Design the mount between a small servo and the elbow of a robot arm. The servo drives the forearm's roll through a toothed belt, and the mount must let a fitter set the belt tension.

Take the motor shaft as datum, X vertical and Y toward the driven pulley. The nominal belt centre distance is 87.9 mm. The elbow's milled wall has a window 66 mm high and 64 mm wide, which the 60 mm square motor body passes. Four M4 threads in the wall lie at X ±39, Y ±14. The motor has a 50 mm pilot, 3 mm high, and four holes for M5 on a 70 mm circle; its M5 × 12 screws come from the motor's side through a 7 mm flange. A 44 mm pulley sits on the shaft. Cover bosses limit the height to 46 mm either side of the shaft. Motor torque is 0.64 N m, about 1.9 at peak. Dry, enclosed space; 200 a year.

A flat plate does this job. It bridges the window from top to bottom, and the motor hangs from its back. I make it 90 × 60 mm, which gives 12 mm of bearing above and below the 66 mm opening and stays 1 mm inside the cover bosses.

The thickness is 5 mm because the M5 screws reach 12 − 7 = 5 mm past the motor flange, so their threads use the full plate. Mild steel holds those threads well. At peak the belt pulls only 1.9 / 0.020 = 95 N, so strength does not set the size.

The four M4 holes are slots along Y, 4.5 mm wide with 3 mm between end centres. That moves the motor about 1.5 mm either way, within the window's 2 mm of side room. The laser cuts outline and slots. The 50 mm pilot hole is cut undersize and bored, as it centres the motor; the shaft passes through it. The M5 holes are tapped.

The model, in build123d:

```python
"""J4 motor plate."""

import math
from collections import namedtuple
from functools import cache
from build123d import *

Thread = namedtuple("Thread", "pitch drill clear head key")
METRIC = {3: Thread(0.5, 2.5, 3.4, 5.5, 2.5), 4: Thread(0.7, 3.3, 4.5, 7, 3), 5: Thread(0.8, 4.2, 5.5, 8.5, 4), 6: Thread(1, 5, 6.6, 10, 5),
          8: Thread(1.25, 6.8, 9, 13, 6), 10: Thread(1.5, 8.5, 11, 16, 8), 12: Thread(1.75, 10.2, 13.5, 18, 10), 16: Thread(2, 14, 18, 24, 14)}
DRILL_POINT = 140
LEAD = 0.8  # lead-in of seats and pilots
Bolts = namedtuple("Bolts", "size length grip spots")  # grip: from under the head to the tapped face


def ring(circle, count, start=0):
    return tuple((circle / 2 * math.cos(a), circle / 2 * math.sin(a)) for a in (math.radians(start + 360 * k / count) for k in range(count)))


def grid(across, along, x=0, y=0):
    return tuple((x + i * across / 2, y + k * along / 2) for i, k in ((1, 1), (-1, 1), (-1, -1), (1, -1)))


Servo = namedtuple("Servo", "flange lengths pilot pilot_high shaft shaft_length key rotor bolts plugs")
SERVO_60 = Servo(60, (48, 22, 20), 50, 3, 14, 25, 5, (30, 28), Bolts(5, 12, 7, ring(70, 4, 45)), ((9, 29, -80, 12), (-9, 29, -80, 12)))
MOTOR_PLATE = (92, 60)
J4_PLATE_LONG = 90
MOTOR_PLATE_THICK = 5
PLATE_SLOT = 4
PLATE_BOLTS = Bolts(4, 12, MOTOR_PLATE_THICK, grid(78, 28))


def flipped(seat, down=0):
    """The face that lies so far under a seat and looks the other way."""
    return Plane(seat.origin - seat.z_dir * down, x_dir=seat.x_dir, z_dir=-seat.z_dir)


def outline(plane, corners):
    """A closed sketch through corners (x, y) or (x, y, radius)."""
    with BuildSketch(plane) as sketch:
        Polygon(*[corner[:2] for corner in corners], align=None)
        for x, y, radius in (corner for corner in corners if len(corner) > 2):
            fillet(sketch.vertices().sort_by_distance((x, y, 0))[0], radius)
    return sketch.sketch


def panel(plane, width, height, radius=0, at=(0, 0), turn=0):
    with BuildSketch(plane) as sketch:
        with Locations(at):
            RectangleRounded(width, height, radius, rotation=turn) if radius else Rectangle(width, height, rotation=turn)
    return sketch.sketch


def turned(seat, profile, mode=Mode.ADD):
    """A profile of (radius, height) turned about the seat's normal."""
    revolve(outline(Plane(seat.origin, seat.x_dir, -seat.y_dir), profile), Axis(seat.origin, seat.z_dir), mode=mode)


def rod(seat, diameter, low, high, spots=((0, 0),), mode=Mode.ADD):
    with Locations(seat.offset(low)), Locations(*spots):
        Cylinder(diameter / 2, high - low, align=(Align.CENTER, Align.CENTER, Align.MIN), mode=mode)


def pierced(seat, diameter, depth, spots=((0, 0),)):
    """Holes that the laser cuts."""
    rod(seat, diameter, -depth, 0, spots, Mode.SUBTRACT)


def drill_tip(radius):
    return radius / math.tan(math.radians(DRILL_POINT / 2))


def bored(seat, diameter, depth, lead=LEAD):
    """A seat with its lead-in."""
    turned(seat, [(0, 0), (diameter / 2 + lead, 0), (diameter / 2, -lead), (diameter / 2, -depth), (0, -depth)], Mode.SUBTRACT)


def thread_depth(bolts):
    return math.ceil(bolts.length - bolts.grip + 1.5 * METRIC[bolts.size].pitch)


@cache
def tapped_hole(size, depth):
    core, floor = METRIC[size].drill / 2, depth + 2 * METRIC[size].pitch
    with BuildPart() as hole:
        turned(Plane.XY, [(0, 0), (size / 2, 0), (size / 2, -depth), (core, -depth), (core, -floor), (0, -floor - drill_tip(core))])
    return hole.part


def tapped(seat, bolts, through=0):
    """Blind threads for the screws, or threads through a wall so thick."""
    if through:
        rod(seat, bolts.size, -through, 0, bolts.spots, Mode.SUBTRACT)
    else:
        hole = tapped_hole(bolts.size, thread_depth(bolts))
        with Locations(seat), Locations(*bolts.spots):
            add(hole, mode=Mode.SUBTRACT)


long = J4_PLATE_LONG
turn = 90

top = Plane.XY.offset(MOTOR_PLATE_THICK)
with BuildPart() as plate:
    extrude(panel(Plane.XY, long, MOTOR_PLATE[1], 6), MOTOR_PLATE_THICK)
    with BuildSketch():
        with Locations(*PLATE_BOLTS.spots):
            SlotCenterToCenter(PLATE_SLOT - 1, METRIC[PLATE_BOLTS.size].clear, rotation=turn)
    extrude(amount=MOTOR_PLATE_THICK, mode=Mode.SUBTRACT)
    pierced(top, SERVO_60.pilot - 4, MOTOR_PLATE_THICK)
    bored(flipped(Plane.XY), SERVO_60.pilot, MOTOR_PLATE_THICK, 0.5)
    tapped(flipped(Plane.XY), SERVO_60.bolts, MOTOR_PLATE_THICK)

result = plate.part
```
